A 19 mm wide camera hangs between two upright aluminium posts, and one of these parts on each post holds it by an M2 side screw. The post axes are 25.4 mm apart, and the screw's axis lies 6 mm behind them. Each post has a round waist, 4.5 mm in diameter and 14 mm long between shoulders. The part must go on and off the assembled post from outside, turn and slide by hand over at least 6 mm of height, and then stay put in flight. One shape has to serve both left and right. At two per aircraft that makes 6,000 a year.

A part that snaps on and grips needs a springy plastic, and 6,000 a year of one shape pays for a mould: PA6, injection moulded.

The free bore is 4.25 mm, so the 1.6 mm wall is always slightly spread, at about 1.1% strain. The bore wraps 233° of the waist. Its 3.8 mm throat opens by 0.7 mm to pass, led by a flared mouth. A height of 6 mm leaves 8 mm of travel.

The tab's face lies 3.1 mm inboard of the post's axis. Two clips therefore stand 19.2 mm apart, which gives the camera 0.2 mm of play. The front jaw ends 0.5 mm short of that face, clear of the camera.

The shape is symmetric about mid-height, where the mould parts, so it turns over for the other side. Outer walls have 1° of draft, and a side core forms the 2.2 mm screw hole. Grip after creep has to be tested.

CAD program (CadQuery, mm):

```python
"""Camera clip. Symmetric about its parting plane, z = 0: turned over, it serves the other side."""

import math
import cadquery as cq

FRONT = (12.7, -40.6)
WAIST_D = 4.5
CAMERA_W, CAMERA_PLAY = 19, 0.2  # micro FPV camera with M2 side screws
CAMERA_SCREW_D, CAMERA_SCREW_AT = 2.2, 6
CLIP_H = 6
CLIP_FLATS = 7.4
CLIP_CORNER_R = 0.8
CLIP_GRIP = 0.25  # the free bore is this much under the waist: the jaws press, at 1.1% of strain
CLIP_THROAT, CLIP_FLARE = 3.8, 15
CLIP_DRAFT = 1
TAB_FACE = FRONT[0] - (CAMERA_W + CAMERA_PLAY) / 2
TAB_T, TAB_END, TAB_R = 1.5, 9.3, 1
LIP_END = 2.6  # the front jaw stops short of the camera's side

bore_r = (WAIST_D - CLIP_GRIP) / 2
throat_x = -math.sqrt(bore_r**2 - (CLIP_THROAT / 2) ** 2)
mouth = CLIP_THROAT / 2 + (CLIP_FLATS + throat_x) * math.tan(math.radians(CLIP_FLARE))

# hexagon across its flats, cut off at the lip
corner = CLIP_FLATS / math.sqrt(3)
lip_y = (corner - LIP_END) * math.sqrt(3)
outline = [
    (corner, 0),
    (corner / 2, CLIP_FLATS / 2),
    (-corner / 2, CLIP_FLATS / 2),
    (-LIP_END, lip_y),
    (-LIP_END, -lip_y),
    (-corner / 2, -CLIP_FLATS / 2),
    (corner / 2, -CLIP_FLATS / 2),
]

tab = (
    cq.Workplane("XY")
    .center(-TAB_FACE, 0)
    .rect(TAB_T, TAB_END, centered=False)
    .extrude(CLIP_H / 2, taper=CLIP_DRAFT)
)
bore = cq.Workplane("XY").circle(bore_r).extrude(CLIP_H / 2, both=True)
throat = (
    cq.Workplane("XY")
    .polyline([
        (throat_x, -CLIP_THROAT / 2),
        (throat_x, CLIP_THROAT / 2),
        (-CLIP_FLATS, mouth),
        (-CLIP_FLATS, -mouth),
    ])
    .close()
    .extrude(CLIP_H / 2, both=True)
)
screw = (
    cq.Workplane("YZ")
    .center(CAMERA_SCREW_AT, 0)
    .circle(CAMERA_SCREW_D / 2)
    .extrude(-CLIP_FLATS)
)

clip = (
    cq.Workplane("XY")
    .polyline(outline)
    .close()
    .extrude(CLIP_H / 2, taper=CLIP_DRAFT)
    .edges("not #Z")
    .edges("not <X")  # the lip's own corners stay sharp
    .fillet(CLIP_CORNER_R)
    .union(tab)
    .edges(">Z")
    .edges(">Y")
    .fillet(TAB_R)
    .mirror("XY", union=True)
    .cut(bore)
    .cut(throat)
    .cut(screw)
)

result = clip
```
